The turning face of a robot joint needs a cover that the arm's next link bolts against. Take heights from the module's rear face; the link's seat must be at 80.

Below is the gear's output ring: face at 76.5, outside 85, centring bore 65 down to 74. In that face lies an O-ring of 1 mm cord, in a groove 0.75 mm deep between diameters 66.6 and 69.4; it needs a flat face to seal against. Sixteen M4 screws of the link pass through on a 77 mm circle, first at 11.25 degrees, into the gear. Four M3 threads on the same circle, first at 67.5, are free for holding your part before the link is fitted. The link centres on 85 h7 and is flat, so nothing may stand above 80.

In the middle a cable tube is fastened: 32.36 mm body, 41 x 2 mm flange, eight M2 screws on a 36 mm circle, and an O-ring of 1 mm cord at 75.3 to 76.6. A shaft end spins below, up to 74. Gear grease must stay in. Peak torque is 194 N m.

At peak each M4 place passes 194 / 0.0385 / 16 = 315 N. The screws clamp the plate between link and gear, so friction carries this and 3.5 mm of 6061 is enough.

The plate is turned on both sides, then drilled, tapped and pocketed from the output face. A spigot of 64.96 mm centres it in the gear and ends at 74.5, half a millimetre above the spinning shaft. Round the spigot the flat underside presses on the gear's O-ring, which keeps the grease out of the joint and the screw holes. The spigot also gives the tube's O-ring a plain 32.4 mm bore to seal in, with a cone at the mouth that squeezes the ring as it enters.

The tube's flange lies in a recess 2 mm deep, flush with the face. Under it 3.5 mm of metal remains for the M2 threads, which are open to the grease and need sealant. Four pockets, open to the rim, sink low-head M3 screws: 2 mm deep for heads of 1.5 mm, with 1.5 mm of plate beneath.

The part in CadQuery (millimetres):

```python
"""Output plate."""

import math
import cadquery as cq

OUTPUT_D = 85
PLATE_Z = 76.5
LENGTH = 80
EDGE, LEAD, BREAK = 0.5, 0.3, 0.2  # chamfers: outer edges, lead-ins, thin rims
FIT = 0.04
OUTPUT_PCD, OUTPUT_HOLES, OUTPUT_TURN = 77, 16, 11.25  # output face of a size 25 hat gear: 16 x M4 on 77
CLEAR = {2: 2.2, 2.5: 2.7, 3: 3.4, 4: 4.5}  # clearance holes for M2 to M4 screws
SEAL_LEAD = 20  # angle of the cones that open a seal's lip or squeeze an O-ring
POCKET_R, POCKET_Z, POCKET_MOUTH_R, POCKET_TURN = 4, 78, 2, 67.5
PLATE_PILOT_D, PLATE_LOW, PLATE_BORE = 65, 74.5, 32.4
TUBE_RECESS_D = 41.2
TUBE_PCD = 36
TUBE_SCREWS = 8
TUBE_FLANGE_Z = 78


def polar(radius, angle):
    return radius * math.cos(math.radians(angle)), radius * math.sin(math.radians(angle))


def bolt_circle(pcd, count, turn=0):
    return [polar(pcd / 2, turn + 360 * k / count) for k in range(count)]


OUTPUT_BOLTS = bolt_circle(OUTPUT_PCD, OUTPUT_HOLES, OUTPUT_TURN)
PLATE_SCREWS = bolt_circle(OUTPUT_PCD, 4, POCKET_TURN)
TUBE_BOLTS = bolt_circle(TUBE_PCD, TUBE_SCREWS, OUTPUT_TURN)


def chamfered(outline):
    """The corners (diameter, z) of a turned outline; a third number chamfers that corner."""
    corners = [cq.Vector(d / 2, z) for d, z, *_ in outline]
    points = []
    for k, corner in enumerate(corners):
        if len(outline[k]) > 2:
            points += [corner + (other - corner).normalized() * outline[k][2] for other in (corners[k - 1], corners[(k + 1) % len(corners)])]
        else:
            points.append(corner)
    return [(p.x, p.y) for p in points]


def lead_length(rise):
    """Length of a seal's lead-in cone that rises so far on the diameter."""
    return rise / 2 / math.tan(math.radians(SEAL_LEAD))


PLATE_OUTLINE = [
    (PLATE_BORE, PLATE_LOW, BREAK), (PLATE_PILOT_D - FIT, PLATE_LOW, LEAD), (PLATE_PILOT_D - FIT, PLATE_Z), (OUTPUT_D, PLATE_Z, LEAD),
    (OUTPUT_D, LENGTH, EDGE), (TUBE_RECESS_D, LENGTH, BREAK), (TUBE_RECESS_D, TUBE_FLANGE_Z),
    (PLATE_BORE + 2 * LEAD, TUBE_FLANGE_Z), (PLATE_BORE, TUBE_FLANGE_Z - lead_length(2 * LEAD))]


def plate_face():
    """The output face: a disc with four round-bottomed pockets, open to the rim."""
    return (
        cq.Workplane("XY", origin=(0, 0, POCKET_Z))
        .circle(OUTPUT_D / 2)
        .extrude(LENGTH - POCKET_Z)
        .polarArray(OUTPUT_PCD / 2 + POCKET_R, POCKET_TURN, 360, len(PLATE_SCREWS))
        .slot2D(4 * POCKET_R, 2 * POCKET_R)
        .cutBlind(LENGTH - POCKET_Z)
        .edges("|Z")
        .filter(lambda e: abs(math.hypot(e.Center().x, e.Center().y) - OUTPUT_D / 2) < 0.01 and abs(e.Center().y) > 1)
        .fillet(POCKET_MOUTH_R)
        .faces(">Z").edges()
        .chamfer(LEAD)
    )


crown = plate_face().union(cq.Workplane("XY").circle(OUTPUT_D).extrude(POCKET_Z))

plate = (
    cq.Workplane("XZ")
    .polyline(chamfered(PLATE_OUTLINE))
    .close()
    .revolve(360, (0, 0), (0, 1))
    .intersect(crown)
    .copyWorkplane(cq.Workplane("XY", origin=(0, 0, LENGTH)))
    .pushPoints(OUTPUT_BOLTS)
    .cskHole(CLEAR[4], CLEAR[4] + 2 * LEAD, 90)
    .pushPoints(PLATE_SCREWS)
    .hole(CLEAR[3])
    .pushPoints(TUBE_BOLTS)
    .hole(2)  # M2, open to the grease, so the screws go in with thread sealant
)

result = plate
```
